The torso of a robot is a box of plastic sheet. Near the shoulders its side walls must be tied to the front panel and to a rear cover that comes off for service.

- The side wall is 4 mm ABS; no screw may show on it.
- The front panel is 4 mm thick and the rear cover 3 mm. Each has two holes for 2.9 mm tapping screws, one above the other, 10 mm apart and 10 mm inward from the wall's inner face.
- The screws are 9.5 mm long, and those of the cover are undone several times a year.
- Up to 30 mm of height is free in each corner.
- Assume a pull of 50 N at each corner when someone tugs at the cover.

The torso has four such corners, so four pieces are made a year.

Two faces at a right angle, one bonded and one screwed, are just a short length of angle. I saw it from 20 x 20 x 2 mm aluminium angle, 6063-T6, and drill it in a jig. Tapping screws keep their thread in 2 mm of aluminium far better than in the edge of a plastic sheet.

One leg has two 2.3 mm pilot holes, 10 mm from the corner and 10 mm apart, to match the panels. The other leg stays plain and is bonded to the side wall, so nothing shows outside. A length of 20 mm leaves 5 mm from each hole to the end, and gives 400 mm² of bond. At 50 N that is about 0.13 MPa in shear. The cover's screws pull 10 mm off the wall, so they also pry at the bond: 500 N mm over 20 × 20²/6 = 1333 mm³ puts about 0.38 MPa of tension on the leg's free edge. Acrylic adhesive on roughened, clean faces bears several MPa, so the bond holds. The sawn edges are tumbled, since hands reach in here.

The model, in OpenSCAD:

```openscad
// Corner cleat.

$fn = 96;

METAL = 2;
ANGLE = 20;  // aluminium angle,
GAUGE = 10;  // and its holes from the corner
PILOT = 2.3;
CORNER_PAIR = [-5, 5];
CORNER_L = 20;
eps = 0.01;

difference() {
    linear_extrude(CORNER_L, center = true)
        polygon([[0, 0], [ANGLE, 0], [ANGLE, METAL], [METAL, METAL], [METAL, ANGLE], [0, ANGLE]]);
    for (z = CORNER_PAIR)
        translate([GAUGE, -eps, z])
            rotate([-90, 0, 0])
                cylinder(d = PILOT, h = METAL + 2 * eps);
}
```
